Two of these hold a 3.2 kg battery down on its carrier, also when someone turns the carrier over on the bench. That puts 16 N on each.

Heights are from the carrier's floor. The battery is 86 mm wide and its top is at 64 mm. The carrier's side walls are 98 mm apart outside, with an M4 thread in each at 12 mm, for a button-head screw 6 mm long. Foam pads of 25 x 36 x 8 mm go between this part and the battery, on top and at both sides, and should be pressed to 6 mm. A cable clip with a 10 x 34 mm foot is stuck on top. The loaded carrier passes a 154 mm bore, whose axis is at 53 mm. It is dry inside. 60 a year.

A rigid bridge sets the foam's squeeze by its own size, which a webbing strap would leave to the fitter. I laser cut it from 2 mm 5052 sheet and bend it twice into a U.

- Inside width is 98 mm: it slips over the carrier's walls and leaves 6 mm for the foam on each side of the battery.
- The underside of the top sits at 70 mm, 6 mm above the battery.
- It is 25 mm wide, like the pads, which also gives the cable clip its seat.
- The legs are 68 mm long overall and end 8 mm below their screws. One 4.5 mm hole in each takes the M4.
- Upside down, 16 N in the middle of a 98 mm span gives 392 N mm over 16.7 mm³, or 24 MPa.
- The lower corners lie about 71 mm from the bore's axis, inside its 77 mm radius.

The part in FreeCAD (millimetres):

```python
"""Battery strap. Z = 0 is its top face, 72 mm above the carrier's floor; the heights named below count from 37 mm under that floor."""

import FreeCAD as App
import Part
from FreeCAD import Vector

CLEAR = {3: 3.4, 4: 4.5, 5: 5.5}  # ISO 273 medium
SHEET_T = 2
TRAY_Z = 35
TRAY_W = 98
BEND_R = 2
TRAY_TOP = TRAY_Z + SHEET_T
BATTERY = (370, 86, 58)
MAT = (340, 27, 6)
PAD_SQUEEZED = 6
BATTERY_Z = TRAY_TOP + MAT[2]
STRAP_W = 25
STRAP_SCREW_Z = TRAY_Z + 14
STRAP_FOOT = TRAY_Z + 6
STRAP_Z = BATTERY_Z + BATTERY[2] + PAD_SQUEEZED


def channel(width, height, t, r, length):
    """A U of sheet along X: the top of its web at Z = 0, its legs down."""
    outer = Part.makeBox(length, width, height, Vector(-length / 2, -width / 2, -height))
    inner = Part.makeBox(length, width - 2 * t, height - t, Vector(-length / 2, t - width / 2, -height))
    shape = outer.cut(inner)
    for z, radius in ((0, r + t), (-t, r)):
        corners = [e for e in shape.Edges
                   if abs(e.CenterOfMass.z - z) < 0.001 and abs(e.CenterOfMass.y) > width / 4]
        shape = shape.makeFillet(radius, corners)
    return shape


width = TRAY_W + 2 * SHEET_T
strap = channel(width, STRAP_Z + SHEET_T - STRAP_FOOT, SHEET_T, BEND_R, STRAP_W)
hole = Part.makeCylinder(CLEAR[4] / 2, width + 2,
                         Vector(0, -width / 2 - 1, STRAP_SCREW_Z - STRAP_Z - SHEET_T), Vector(0, 1, 0))
strap = strap.cut(hole)

result = strap
Part.show(result)
```
